- Closes the underside of a table-top ball launcher and carries its control board.
- Datum: bowl axis, y forward, z from the table. The cover's underside is at z = 3, on four bought feet, 16 mm across, at (±56, 100) and (±60, −58).
- Surrounding shell, inside: rear arc R97, sides closing 5° each toward a front wall at y = 115, corners R11, walls leaning in 1°. At the rear a 20 mm wide flat at y = −96.5.
- Shell bosses end at z = 59.5, with 2.3 mm pilots, at (±74, 92), (±88.5, 0), (±34, −82).
- Column lug, underside z = 12, at (0, 100): M6 screw from below, head 12 by 4.6 mm, in an 8 mm sleeve from z = 9 to 15.
- Board underside z = 14, 3.2 mm holes at x = −51.5 and 27.5, y = 36.5 and 83.5.
- A 24 mm motor at (44, 7) ends at z = 8 and needs air.
- Load 26 N. Indoors. 20,000 a year.

The shell's bosses end 56.5 mm above the cover's underside, so either the screws are long or the cover reaches up. I mould the cover in ABS with six pillars, and short 2.9 mm tapping screws do. Each pillar is 12 mm across at its foot and cored from below by an 8 mm well. Both taper by 1° a side, so the wall stays near 2 mm and does not sink, and the well is still 6 mm wide where the 5.5 mm screw head sits, under 2.5 mm of plastic.

The floor is 3 mm thick, with a rim 7 mm high that locates in the shell and a notch for the rear flat. Ribs 2 mm wide and 3.5 mm high stiffen it between the feet. At the front a 19 mm boss rises to the column's lug. Its 14 mm counterbore hides the M6 head above the underside.

Four posts carry the board 8 mm above the floor. Six slots of 2.5 by 36 mm lie under and beside the motor.

The part in CadQuery (millimetres):

```python
"""Bottom cover."""

import math
import cadquery as cq

DRAFT = 1
RIB_DRAFT = 0.5
FOOT_H = 3
BIG_PILOT = 2.3
BIG_CLEAR = 3.2
BIG_BOSS = 6.4
BASE_R = 100
BASE_FRONT = 118
BASE_WALL = 3
BASE_TAPER = 5
BASE_CORNER = 14
BOSS_Z = 59.5  # where the shell's bosses end
BOTTOM_SCREWS = [(s * x, y) for s in (-1, 1) for x, y in ((74, 92), (88.5, 0), (34, -82))]
BOTTOM_WALL = 3
TIE_Y = 100
TIE_Z = 12
TIE_SLEEVE = 8
DECK_WALL = 2.5
BOARD_AT, BOARD_SIZE, BOARD_Z = (-12, 60), (88, 56), 14
BOARD_HOLES = [(x * (BOARD_SIZE[0] / 2 - 4.5), y * (BOARD_SIZE[1] / 2 - 4.5)) for x in (-1, 1) for y in (-1, 1)]


def slope(angle):
    return math.tan(math.radians(angle))


def level(z):
    return cq.Workplane("XY", origin=(0, 0, z))


def discs(z, d, *centres):
    return level(z).pushPoints(centres).circle(d / 2)


def base_plan(z, inset):
    """The outline of the base at a height: a round back, tapering sides and two front corners."""
    r, corner = BASE_R - inset, BASE_CORNER - inset
    side, middle = math.radians(BASE_TAPER), math.radians((90 + BASE_TAPER) / 2)
    cy = BASE_FRONT - BASE_CORNER
    cx = (BASE_R - BASE_CORNER - cy * math.sin(side)) / math.cos(side)
    x0, y0 = r * math.cos(side), r * math.sin(side)
    x1, y1 = cx + corner * math.cos(side), cy + corner * math.sin(side)
    x2, y2 = cx + corner * math.cos(middle), cy + corner * math.sin(middle)
    return (
        level(z)
        .moveTo(x0, y0)
        .lineTo(x1, y1)
        .threePointArc((x2, y2), (cx, cy + corner))
        .lineTo(-cx, cy + corner)
        .threePointArc((-x2, y2), (-x1, y1))
        .lineTo(-x0, y0)
        .threePointArc((0, -r), (x0, y0))
        .close()
    )


top = FOOT_H + BOTTOM_WALL
posts = [(BOARD_AT[0] + x, BOARD_AT[1] + y) for x, y in BOARD_HOLES]

# Tray, with a drafted flat at the back
flat_y = BASE_WALL + 0.8 - BASE_R
flat = (
    cq.Workplane("YZ")
    .polyline([
        (-BASE_R, FOOT_H),
        (flat_y, FOOT_H),
        (flat_y + 7 * slope(DRAFT), FOOT_H + 7),
        (-BASE_R, FOOT_H + 7),
    ])
    .close()
    .extrude(20, both=True)
)
cover = base_plan(FOOT_H, BASE_WALL + 0.3).extrude(7, taper=DRAFT).cut(flat)
cover = cover.cut(base_plan(top, BASE_WALL + 3).extrude(6, taper=-DRAFT))

# Pillars
cover = cover.union(discs(FOOT_H, 12, *BOTTOM_SCREWS).extrude(BOSS_Z - FOOT_H, taper=DRAFT))
cover = cover.union(discs(FOOT_H, 19, (0, TIE_Y)).extrude(TIE_Z - FOOT_H, taper=DRAFT))

# Stiffeners
cross_ribs = level(top).pushPoints([(0, y) for y in (-68, -36, 24, 60)]).rect(200, 2).extrude(3.5, taper=DRAFT)
long_ribs = (
    level(top)
    .pushPoints([(x, (BASE_FRONT - 100) / 2) for x in (-64, -16, 16)])
    .rect(2, BASE_FRONT + 100)
    .extrude(3.5, taper=DRAFT)
)
ribs = cross_ribs.union(long_ribs).intersect(base_plan(top, BASE_WALL + 1.5).extrude(3.5))
cover = cover.union(ribs)

# The hollow of each pillar, down which the driver goes, and the tie screw's counterbore
cover = cover.cut(discs(FOOT_H, 8, *BOTTOM_SCREWS).extrude(BOSS_Z - FOOT_H - DECK_WALL, taper=DRAFT))
cover = cover.cut(discs(FOOT_H, 14, (0, TIE_Y)).extrude(TIE_Z - FOOT_H - BOTTOM_WALL, taper=DRAFT))
cover = cover.cut(discs(BOSS_Z, BIG_CLEAR, *BOTTOM_SCREWS).extrude(-DECK_WALL))
cover = cover.cut(discs(TIE_Z, TIE_SLEEVE + 0.2, (0, TIE_Y)).extrude(-BOTTOM_WALL))

# Board posts, their pilot holes with a lead-in chamfer
post_h = BOARD_Z - top
cover = cover.union(discs(top, BIG_BOSS + 2 * post_h * slope(RIB_DRAFT), *posts).extrude(post_h, taper=RIB_DRAFT))
cover = (
    cover.copyWorkplane(level(BOARD_Z))
    .pushPoints(posts)
    .cskHole(BIG_PILOT, BIG_PILOT + 2 * 0.3, 90, depth=post_h + 0.5)
)

# air for the feed motor
cover = cover.cut(level(FOOT_H).center(44, -6).rarray(7, 1, 6, 1).slot2D(36, 2.5, 90).extrude(BOTTOM_WALL))

result = cover
```
